- Carries 16.2 N·m from a handwheel through a sealed gland to a floating sleeve in a transformer tank.
- Datum: the gland's seat on the cover, up positive.
- Gland bore: 22 mm, from −12 to +35. Oil below, rain above; tight at 1 bar.
- Handwheel: 22 mm bore from +36 to +68, with a 6 mm cross pin at +46. Seen from above, this pin lies 45° anticlockwise from the sleeve's pin.
- Under the gland, shims and a wave washer reach down to −15.4. The shaft must hold them there.
- Sleeve: 22 mm bore, mouth at −124 with a 1 mm chamfer. Its open slots, 6.3 wide and 1.5 off centre, take a 6 mm pin at −137. The shaft must plug in from above.
- The sleeve tilts up to 6.1° to any side, and the shaft may sit 5 mm high or low in it.
- 300 a year.

One end runs in a sealed bore and the other in a tilting one, so the shaft is turned from stainless 303, 21.92 mm in diameter for the 22 mm bores.

The lower end is a ball of that same diameter, centred at −137, with an 18 mm neck above it. The neck leaves 2 mm all round in the sleeve. With the shaft 5 mm low, the sleeve's mouth is 18 mm above the ball's centre. The bore's edge below the chamfer, at 17 mm, meets the neck only at 6.5° of tilt, so the 6.1° is still free. The pin hole in the ball is 1.5 mm off centre to match the slots.

Two seal grooves at +17 and +29 have an 18 mm floor. With 2.5 mm cord in a 2 mm gap the squeeze is 20%. At this floor the shear stress is 16 × 16,200 / (π × 18³) = 14 MPa. A 1.3 mm groove just below the washers takes a circlip. The top ends at +66, 2 mm short of the wheel's bore end.

The model, in OpenSCAD:

```openscad
// Drive shaft, upright. z = 0 lies 257 mm below the gland's seat on the cover.

$fn = 96;
eps = 0.01;

SHAFT_BORE = 22;
RUN = 0.08;
PIN_D = 6;
SHAFT_TOP = 323;
SLEEVE_D = 30;
SLEEVE_Z = 75;
UPPER_BALL = 45;
BALL_END = 8;
BALL_NECK = 18;
NECK_L = 20;
FORK_OFFSET = 1.5;
COVER_Z = 257;
NECK_H = 35;
GLAND_SPIGOT_L = 12;
SEAL_BORE = 18;
SEAL_GROOVE_W = 3.3;
SEAL_ZS = [274, 286];
SHIM_T = 1;
WAVE_H = 1.4;
CLIP_T = 1.2;
CLIP_GROOVE = 21;
CLIP_GROOVE_W = 1.3;
WAVE_Z = COVER_Z - GLAND_SPIGOT_L - SHIM_T - WAVE_H;
CLIP_Z = WAVE_Z - SHIM_T - CLIP_T;
WHEEL_Z = COVER_Z + NECK_H + SHIM_T;
WHEEL_TURN = 245;
HUB_PIN_TURN = 45;
PIN_TURN = WHEEL_TURN + HUB_PIN_TURN;
SHAFT_TURN = WHEEL_TURN - 90;  // sets the wheel's pin hole 45 degrees from the sleeve's
HUB_PIN_Z = 10;

SHAFT_D = SHAFT_BORE - RUN;
UPPER_Z = SLEEVE_Z + UPPER_BALL;

SHAFT_GROOVES = [
    [CLIP_GROOVE, CLIP_Z, CLIP_GROOVE_W],
    for (z = SEAL_ZS) [SEAL_BORE, z - SEAL_GROOVE_W / 2, SEAL_GROOVE_W]
];
SHAFT_NECK = [[BALL_NECK, UPPER_Z + NECK_L], [SHAFT_D, UPPER_Z + NECK_L + 2]];

// A solid about Z from its half section, as [diameter, z].
module turned(outline) {
    rotate_extrude()
        polygon([for (p = outline) [p[0] / 2, p[1]]]);
}

// A cross hole at height z.
module across(z, angle = 0) {
    translate([0, 0, z])
        rotate([0, 90, angle])
            cylinder(d = PIN_D, h = 2 * SLEEVE_D, center = true);
}

module tube(outside, bore, length) {
    difference() {
        cylinder(d = outside, h = length);
        translate([0, 0, -eps])
            cylinder(d = bore, h = length + 2 * eps);
    }
}

// The shaft's end that points down, with its centre at height z.
module ball(z) {
    translate([0, 0, z])
        rotate_extrude()
            intersection() {
                circle(d = SHAFT_D);
                translate([0, -BALL_END])
                    square(SHAFT_D);
            }
}

module shaft() {
    difference() {
        union() {
            turned(concat(
                [[0, UPPER_Z], [BALL_NECK, UPPER_Z]],
                SHAFT_NECK,
                [[SHAFT_D, SHAFT_TOP - 1], [SHAFT_D - 2, SHAFT_TOP], [0, SHAFT_TOP]]
            ));
            ball(UPPER_Z);
        }
        for (g = SHAFT_GROOVES)
            translate([0, 0, g[1]])
                tube(SLEEVE_D, g[0], g[2]);
        translate([FORK_OFFSET, 0, 0])
            across(UPPER_Z, 90);
        across(WHEEL_Z + HUB_PIN_Z, PIN_TURN - SHAFT_TURN);
    }
}

shaft();
```
